A prosthetic wrist is turned by hand and held by friction. One washer must turn with the hand's spigot and rub on a plastic washer, so that the spring and nut behind it are never rubbed.
- Datum: the wrist's axis, x from the hand's face toward the elbow.
- Spigot: M12 x 1, with two flats 10.4 mm apart from x = 10.5 onward.
- Plastic friction washer: 28 mm outside, 12.4 mm bore, its free face at x = 11.
- Disc spring: 25 x 12.2 x 0.7 mm, 1.1 mm high when set, against a nut at x = 13.6. Its outer edge bears on this part.
- The surrounding bore is 30 mm.
- Clamping force 540 N; friction torque on this part about 1.2 N m; travel 90 degrees each way.
- Worn daily near sweat. 200 a year.

The stack leaves 13.6 - 1.1 - 11 = 1.5 mm, so that is the thickness. It is a flat part with a shaped hole, which a laser cuts from 304 sheet without a punch tool; the stainless resists sweat and gives the plastic a face that won't rust.

The outside is 28 mm, the same as the friction washer, so the plastic is backed right to its edge and 1 mm remains to the 30 mm bore. The spring presses on a 25 mm circle, inside that edge.

The hole is a 12.4 mm circle cut by two flats 10.65 mm apart. They clear the spigot's flats by 0.25 mm in all, so the washer slides on freely and follows the spring. That costs about 2.5 degrees of lost turn each way. The flats meet about 3 mm from the centre line, so 1.2 N m puts some 200 N on each corner.

The part in CadQuery (millimetres):

```python
"""Keyed washer. Turns with the spigot, so that neither spring nor nut is rubbed.

Drawn along z, which is the wrist's x; z = 0 is the face on the plastic washer, at x = 11.
"""

import math

import cadquery as cq

SPIGOT_FLATS = 10.4
FRICTION_D = 28
FRICTION_BORE = 12.4
KEYED_T = 1.5
KEYED_FLATS = SPIGOT_FLATS + 0.25

r = FRICTION_BORE / 2
y = KEYED_FLATS / 2
x = math.sqrt(r**2 - y**2)

bore = (
    cq.Workplane("XY")
    .moveTo(x, -y)
    .threePointArc((r, 0), (x, y))
    .lineTo(-x, y)
    .threePointArc((-r, 0), (-x, -y))
    .close()
    .extrude(KEYED_T)
)

washer = cq.Workplane("XY").circle(FRICTION_D / 2).extrude(KEYED_T).cut(bore)

result = washer
```
